Four of these hold a drone's camera pod upright on its base plate, and the pod must come off for service. Datum: the point on the plate's top face where the plate screw's axis passes.

The plate screw is M2.5, comes up from below and reaches 5 mm above the face. The pod's wall is vertical, with its inner face 2 mm outboard of that axis. An M3 screw comes through it horizontally, 11.5 mm up and square to the wall, and reaches 3.5 mm past the inner face. Along the wall, a circuit board's edge stands 4 mm from the axis on one side. At one of the four feet, the corner of a small radio receiver, stuck on foam above that board, comes to 2.7 mm from the axis; its underside is 13.4 mm up.

When the craft lies on its back, one foot may take about 4 N; crashes give short, harder knocks. The M3 screw is undone often. Quantity: 12,000 a year.

Two threads at right angles need a small solid block, and 12,000 a year suits stamping. The profile is punched from 4 mm aluminium strip, with 0.5 mm to spare at the base. A punched edge this thick slopes by a few degrees and the foot would lean, so the base is milled square; both holes are then drilled and tapped.

The 4 mm thickness puts the outer face against the pod's wall when the plate screw runs up the middle. It gives the M3 screw full use of its 3.5 mm and leaves 0.75 mm of metal on each side of the M2.5 thread.

The M2.5 hole is blind, with 5.8 mm of thread for a screw that enters 5 mm. It ends about 2 mm below the cross hole, so the threads don't meet.

The base is 7.3 mm long. It reaches 3.3 mm towards the circuit board, which leaves 0.7 mm, and 4 mm the other way, for a broad stand against tipping. Above 7 mm that far edge slopes inward to a rounded top at 14.5 mm.

On the circuit board's side, the top corner has a 2.5 mm chamfer at 45 degrees. A 3 mm rounding there would clear the receiver's corner by less than 0.1 mm, too little for a board stuck on by hand. The chamfer gives about 0.6 mm and leaves 1.2 mm of metal beside the M3 thread.

CAD program (build123d, mm):

```python
"""Foot, lying on its side: +y is up and the circuit board is towards -x. The brief's datum is at (0, 0, FOOT_T / 2)."""

from math import radians, tan
from build123d import *

FOOT_T = 4
FOOT_EYE = 11.5
FOOT_OUTLINE = [(-3.3, 0, 0), (4, 0, 0), (4, 7, 4), (2.4, 14.5, 3), (-0.8, 14.5, 0), (-3.3, 12, 0)]  # the chamfer clears the receiver's corner
FOOT_TAP, FOOT_DRILL = 5.8, 7.4


def rounded(corners):
    """A face through (u, v, radius) corners."""
    with BuildSketch(mode=Mode.PRIVATE) as sketch:
        with BuildLine():
            Polyline(*[c[:2] for c in corners], close=True)
        make_face()
        for u, v, r in corners:
            if r:
                fillet(sketch.vertices().sort_by_distance((u, v, 0))[0], r)
    face = sketch.face()
    return face if face.normal_at().Z > 0 else -face


def turned(points, mode=Mode.ADD):
    """Revolves an (r, z) outline about z."""
    with BuildSketch(Plane.XZ) as sketch:
        add(rounded([(*p, 0)[:3] for p in points]))
    revolve(sketch.sketch, Axis.Z, mode=mode)


def tapped(d, pitch, thread, depth, point=140):
    """The (r, z) outline of a blind tapped hole that goes up from z = 0."""
    core = (d - pitch) / 2
    return [(0, 0), (d / 2, 0), (d / 2, thread), (core, thread), (core, depth), (0, depth + core / tan(radians(point / 2)))]


def cutter(points):
    with BuildPart(mode=Mode.PRIVATE) as part:
        turned(points)
    return part.part


with BuildPart() as foot:
    with BuildSketch():
        add(rounded(FOOT_OUTLINE))
    extrude(amount=FOOT_T)
    with Locations((0, FOOT_EYE)):
        Hole(3 / 2)
    with Locations(Plane((0, 0, FOOT_T / 2), z_dir=(0, 1, 0))):
        add(cutter(tapped(2.5, 0.45, FOOT_TAP, FOOT_DRILL)), mode=Mode.SUBTRACT)

result = foot.part
```
